One side frame of a roller conveyor for 50 kg sacks, the side with the drive chain. Datum: the frame's outer face and lower edge, under the first roller.

- Sixteen fixed roller axles with M8 threads, 114.3 mm apart, 169 mm up.
- A chain runs 30 mm inside the outer face, over the sprockets of all the rollers. It must be covered, and kept down on them by plastic strips above it. Two sheet guards close its case below and toward the rollers, and welded caps close the ends.
- Gearbox shaft: a 26 mm collar at 1,790.7 mm, 169 mm up, movable by 2 mm back and 16 mm forth to tension the chain. Its pad has four M8 screws, 86 and 108 mm below the shaft, 28 mm to each side.
- Legs: M8 screws 26 mm in from the face, 42 mm to each side of 138.5 and 1,591.5 mm.
- Cross ties: pairs of M6 screws, 20 and 40 mm up, at 44.5, 859.5, 1,671.5 and 1,790.5 mm.
- Chain guards: M4 screws at the 1st, 6th, 11th and 16th rollers, through the web 139 mm up, and into threads on top, 30 mm in from the face.
- Chain strips: M4 screws 15 mm in from the face, at 46.5, 446.5, 846.5, 950.5, 1,350.5 and 1,750.5 mm.
- Portal of a flattening roller: M8 screws 25 mm up, under the third and fourth rollers.
- Two photocells: M4 threads 190 mm up, 22 mm to each side of 718.5 and 1,630.5 mm.
- Junction box: M4 threads 90 mm up, 48 mm to each side of 1,434.5 mm. Earth stud: M8, 26 mm up, at 1,264.5 mm.
- A gripper passes 215 mm up.
- Load: 750 N, spread out. 120 a year.

Frame and the chain's outer and upper cover can be one folded sheet. It is laser-cut from 4 mm S235, folded on the brake, and drilled and tapped in a jig for the small threads.

The web is 1,880 mm long and 208 mm high, 7 mm under the gripper's path. The lower flange, 48 mm wide, sits on the legs. The upper one, 42 mm wide, reaches over the chain, covers it from above and carries the strips that hold it on the sprockets. Below, toward the rollers and at the ends the sheet leaves the chain open, so the conveyor must not run before the two guards and the end caps are on.

750 N spread over the 1,453 mm between the legs bends the frame with 136 N m. Even with the flanges left out that is about 5 MPa, so the sheet is chosen for stiffness and for its threads.

The gearbox moves in slots: one 32 mm wide for its collar and four 9 mm wide for the pad's screws, all with the same 18 mm of travel. Round 9 mm holes fix the roller axles, since their pitch must not change.

The model, in FreeCAD:

```python
"""Drive side."""

import FreeCAD as App
import Part
from FreeCAD import Vector

CENTRE = [(0, 0)]


def both(size):
    return (-size, size)


def grid(xs, ys):
    return [(x, y) for x in xs for y in ys]


def row(first, pitch, count):
    return [first + pitch * k for k in range(count)]


CLEAR = {4: 4.5, 5: 5.5, 6: 6.6, 8: 9, 10: 11, 12: 13.5, 14: 15.5, 16: 17.5}  # ISO 273, medium
ROLLER_PITCH = 114.3  # nine pitches of 08B chain
FRAME_T = 4
LEG_SCREWS_X = both(42)
GEAR_PAD_SCREWS = grid(both(28), (-108, -86))
CHAIN_SLACK = 2
CHAIN_TAKE_UP = 16
STUB_COLLAR_D = 26
ROLLERS_X, ROLLER_Z = row(-2314.5, ROLLER_PITCH, 16), 509
SIDE_Y = (-350, 390)
SIDE_Z = 340
FAR_SIDE_X = (-2350, -470)
SIDE_FLANGE = 48
GUARD_TOP, GUARD_W = 548, 42
COMB_SCREWS_X = ROLLERS_X[::5]  # chain guards
COMB_SCREW_Y = 360
COMB_SCREW_Z = 479
STRIPS_X = (-1868, -964)
STRIP_Y = 366
STRIP_SCREWS = grid((-400, 0, 400), (9,))
TIES_X = (-2270, -1455, -643, -524)
TIE_Z = 370
TIE_SCREWS = grid((0,), both(10))
ROLLER_LEGS_X, LEG_INSET = (-2176, -723), 26
ROLLER_CHAIN = dict(pitch=12.7, roller=8.51, pin=4.45, inner=7.75, outer=14.5, plate=11.8, tooth=7.2, teeth=12, links=294)  # ISO 606 08B-1
EYES = [(-1596, 652), (-684, 566)]
EYE_FOOT_Z = 519
EYE_SCREWS = grid(both(22), (11,))
JUNCTION, CASE_SCREWS, FRAME_EARTH = (-880, 430), grid(both(48), (0,)), (-1050, 366)
UPRIGHT_BOLT_Z = 365


def centres(drive):
    """The distance between the two equal wheels of a chain or toothed belt."""
    return drive["pitch"] * (drive["links"] - drive["teeth"]) / 2


ROLLER_DRIVE_X = ROLLERS_X[0] + centres(ROLLER_CHAIN)


def shifted(points, dx=0, dy=0):
    return [(x + dx, y + dy) for x, y in points]


def take_up_slots(width, back, forth, points, depth, plane):
    r = width / 2
    slots = []
    for x, y in points:
        x0, x1 = x - back, x + forth
        a, b = Vector(x0, y - r, 0), Vector(x1, y - r, 0)
        c, d = Vector(x1, y + r, 0), Vector(x0, y + r, 0)
        outline = Part.Wire([
            Part.LineSegment(a, b).toShape(),
            Part.Arc(b, Vector(x1 + r, y, 0), c).toShape(),
            Part.LineSegment(c, d).toShape(),
            Part.Arc(d, Vector(x0 - r, y, 0), a).toShape(),
        ])
        slot = Part.Face(outline).extrude(Vector(0, 0, depth))
        slots.append(slot.transformed(plane.toMatrix()))
    return slots


def bore(diameter, z0, z1, points, plane=App.Placement()):
    return [
        Part.makeCylinder(diameter / 2, z1 - z0, Vector(x, y, z0)).transformed(plane.toMatrix())
        for x, y in points
    ]


# a side plate's origin is on its outer face, under the first roller
SIDE_FACE = App.Placement(Vector(-ROLLERS_X[0], 0, -SIDE_Z), App.Rotation(Vector(1, 0, 0), 90))
TIE_HOLES = [(x, TIE_Z + z) for x in TIES_X for _, z in TIE_SCREWS]
UPRIGHT_BOLTS = grid(ROLLERS_X[2:4], (UPRIGHT_BOLT_Z,))
STRIP_HOLES = [hole for x in STRIPS_X for hole in shifted(STRIP_SCREWS, x, STRIP_Y)]


def side_holes():
    holes = bore(CLEAR[8], *both(FRAME_T), grid(ROLLERS_X, (ROLLER_Z,)), SIDE_FACE)
    holes += bore(CLEAR[6], *both(FRAME_T), TIE_HOLES, SIDE_FACE)
    holes += bore(CLEAR[8], *both(FRAME_T), UPRIGHT_BOLTS, SIDE_FACE)
    holes += bore(CLEAR[8], 0, FRAME_T, [(x + dx - ROLLERS_X[0], -LEG_INSET) for x in ROLLER_LEGS_X for dx in LEG_SCREWS_X])
    return holes


def bend_edges(shape, y, heights):
    """The lengthwise edges at the given y and heights."""
    return [
        e for e in shape.Edges
        if e.BoundBox.XLength > 1000
        and abs(e.CenterOfMass.y - y) < 0.01
        and any(abs(e.CenterOfMass.z - z) < 0.01 for z in heights)
    ]


def make_drive_side():
    """Its upper flange covers the chain, and carries the strips that keep it on the sprockets."""
    top = GUARD_TOP - SIDE_Z
    x0 = FAR_SIDE_X[0] - ROLLERS_X[0]
    section = [
        (-SIDE_FLANGE, 0), (0, 0), (0, top), (-GUARD_W, top),
        (-GUARD_W, top - FRAME_T), (-FRAME_T, top - FRAME_T), (-FRAME_T, FRAME_T), (-SIDE_FLANGE, FRAME_T),
    ]
    outline = Part.makePolygon([Vector(x0, y, z) for y, z in section + section[:1]])
    plate = Part.Face(outline).extrude(Vector(FAR_SIDE_X[1] - FAR_SIDE_X[0], 0, 0))
    plate = plate.makeFillet(2 * FRAME_T, bend_edges(plate, 0, (0, top)))
    plate = plate.makeFillet(FRAME_T, bend_edges(plate, -FRAME_T, (FRAME_T, top - FRAME_T)))

    holes = side_holes()
    drive = (ROLLER_DRIVE_X, ROLLER_Z)
    holes += take_up_slots(STUB_COLLAR_D + 6, CHAIN_SLACK, CHAIN_TAKE_UP, shifted(CENTRE, *drive), FRAME_T, SIDE_FACE)
    holes += take_up_slots(CLEAR[8], CHAIN_SLACK, CHAIN_TAKE_UP, shifted(GEAR_PAD_SCREWS, *drive), FRAME_T, SIDE_FACE)
    holes += bore(4, *both(FRAME_T), [(x + dx, EYE_FOOT_Z + dz) for x, _ in EYES for dx, dz in EYE_SCREWS], SIDE_FACE)
    holes += bore(4, *both(FRAME_T), shifted(CASE_SCREWS, *JUNCTION), SIDE_FACE)
    holes += bore(CLEAR[8], *both(FRAME_T), [FRAME_EARTH], SIDE_FACE)
    holes += bore(CLEAR[4], *both(FRAME_T), grid(COMB_SCREWS_X, (COMB_SCREW_Z,)), SIDE_FACE)
    holes += bore(4, top - FRAME_T, top, shifted(grid(COMB_SCREWS_X, (COMB_SCREW_Y,)), -ROLLERS_X[0], -SIDE_Y[1]))
    holes += bore(CLEAR[4], top - FRAME_T, top, shifted(STRIP_HOLES, -ROLLERS_X[0], -SIDE_Y[1]))
    return plate.cut(holes)


result = make_drive_side()
Part.show(result)
```
